This wall closes the right side of a small wooden toy bank and carries its drive. Heights run from the base's top face, y rearward from midway between the front and back walls.
- Front and back walls: inner faces at y ±22.5, 2.5 thick. Slots 2.7 wide: front 12 long at height 28.5; back 8.5 long at 14 and 51.5.
- Base: 2.5 thick, slot 12 × 2.7 at y 0. The table is 4.1 below its top, and this wall helps the bank stand.
- The head rests on the wall at height 72.
- Motor shaft: 5.4 across, y −11.25, height 51.2. Arm shaft: 2 across, y 16.5, height 55.2.
- Partition tab: 10.3 × 2.5, upright, y 1.25, height 43.2.
- Switch outside: two screws 9.5 apart, midpoint y −10, height 28.5, rear end 8° up, adjustable 1.2 each way there. Two of its three 1.3 wires go inside below it; the third stays outside.
- Kit screws: 2.3 thread, heads 5 × 1.4.
- 50,000 a year, indoors.

The wall is mostly a pattern of accurately placed holes, so I laser-cut it from 2.5 mm plywood, 45 × 72 mm, with no tool to buy.

Each tab ends 0.2 mm short of flush under its screw head, so the head bears on the slotted panel. Each has a 1.8 mm slit that the screw cuts into. The bottom tab runs 4.1 mm down to the table. A 5.4 mm notch in its end clears the screw head and leaves two feet.

The motor shaft gets a 5.7 mm hole and the arm shaft 2.2 mm, both free to turn. The switch pivots on a 1.8 mm front hole. Its rear screw cuts into an upright slit of the same width, 4.2 mm long, which gives the 1.2 mm each way. Two 3.4 mm holes at height 17.2 pass the wires. A 10.5 × 2.7 mm slot takes the partition's tab. The lower edge has a half-round notch.

The part in CadQuery (millimetres):

```python
"""Right wall."""

import math
import cadquery as cq

T = 2.5  # basswood plywood, as sold for model kits
PLAY = 0.2
SLOT_W = T + PLAY
TAB_OUT = T - PLAY  # short of flush, so that the screw bears on the slotted panel
TAB_R = 0.5
LONG_SLOT = 12
MID_SLOT = 10.5
SHORT_SLOT = 8.5
SLIT_IN = 5  # past the tab's shoulder
CORNER_R = 1
PILOT = 1.8  # slits and holes that a screw cuts into
PIVOT_HOLE = 2.2
FLANGE_D = 5
DOME_H = 1.4
DEPTH = 45
BODY_H = 72
FOOT = DOME_H + PLAY  # the walls' tabs stand out under the base as feet, and keep its screw heads off the table
FRONT_TAB_H = 28.5
BACK_TAB_H = (14, 51.5)
WIRE_HOLE = 3.4
SWITCH_WIRE_Y = (-18.2, -1.3)
SWITCH_WIRE_H = 17.2
FOOT_NOTCH_Y = 14
FOOT_NOTCH_R = 2.5
WALL_Z = FOOT + T
AXLE_HOLE = 5.7  # places the motor until it is fastened
POCKET = 22.5
MOTOR_H = 51.2
MOTOR_Y = (POCKET - DEPTH) / 2
INNER_TAB_H = 43.2
KEEPER_Y = POCKET - DEPTH / 2 + T / 2
PIVOT_Y = 16.5
PIVOT_H = 55.2
SWITCH_PITCH = 9.5
SWITCH_AT = (-10, 28.5)  # on the right wall
SWITCH_TILT = 8
SWITCH_SET = 1.2  # each way: it swings about its front screw, and the rear one cuts into a slit


def cos(degrees):
    return math.cos(math.radians(degrees))


def sin(degrees):
    return math.sin(math.radians(degrees))


def panel(width, height, radius):
    return cq.Workplane("XY").box(width, height, T, centered=(True, True, False)).edges("|Z").fillet(radius)


def add_tab(body, at, angle, slot, out=TAB_OUT):
    """A tab on an edge, pointing along angle, for a slot of that length."""
    tab = panel(2 * out, slot - PLAY, TAB_R)
    slit = (
        cq.Workplane("XY")
        .box(SLIT_IN + out + PLAY, PILOT, T, centered=(False, True, False))
        .translate((-SLIT_IN, 0, 0))
    )
    tab, slit = (s.rotate((0, 0, 0), (0, 0, 1), angle).translate((*at, 0)) for s in (tab, slit))
    return body.union(tab).cut(slit)


def holes(places, d):
    return cq.Workplane("XY").pushPoints(places).circle(d / 2).extrude(T)


def side_wall_blank():
    """What both side walls share; x runs rearward, and y up from the base's top face."""
    blank = panel(DEPTH, BODY_H, CORNER_R).translate((0, BODY_H / 2, 0))
    blank = add_tab(blank, (-DEPTH / 2, FRONT_TAB_H), 180, LONG_SLOT)
    for h in BACK_TAB_H:
        blank = add_tab(blank, (DEPTH / 2, h), 0, SHORT_SLOT)
    blank = add_tab(blank, (0, 0), -90, LONG_SLOT, out=WALL_Z)
    # for the screw's head, between two feet
    opening = cq.Workplane("XY").center(0, -TAB_OUT - FOOT).rect(FLANGE_D + 2 * PLAY, 2 * FOOT).extrude(T)
    return blank.cut(opening).cut(holes([(PIVOT_Y, PIVOT_H)], PIVOT_HOLE))


def switch_holes():
    return [(SWITCH_AT[0] + s * SWITCH_PITCH / 2 * cos(SWITCH_TILT), SWITCH_AT[1] + s * SWITCH_PITCH / 2 * sin(SWITCH_TILT)) for s in (-1, 1)]


front, rear = switch_holes()
keeper_slot = cq.Workplane("XY").center(KEEPER_Y, INNER_TAB_H).rect(SLOT_W, MID_SLOT).extrude(T)
switch_slit = (
    cq.Workplane("XY")
    .center(*rear)
    .slot2D(2 * SWITCH_SET + PILOT, PILOT, 90 + SWITCH_TILT)
    .extrude(T)
)

result = (
    side_wall_blank()
    .cut(holes([(MOTOR_Y, MOTOR_H)], AXLE_HOLE))
    .cut(keeper_slot)
    .cut(holes([front], PILOT))
    .cut(switch_slit)
    .cut(holes([(y, SWITCH_WIRE_H) for y in SWITCH_WIRE_Y], WIRE_HOLE))
    .cut(holes([(FOOT_NOTCH_Y, 0)], 2 * FOOT_NOTCH_R))
)
```
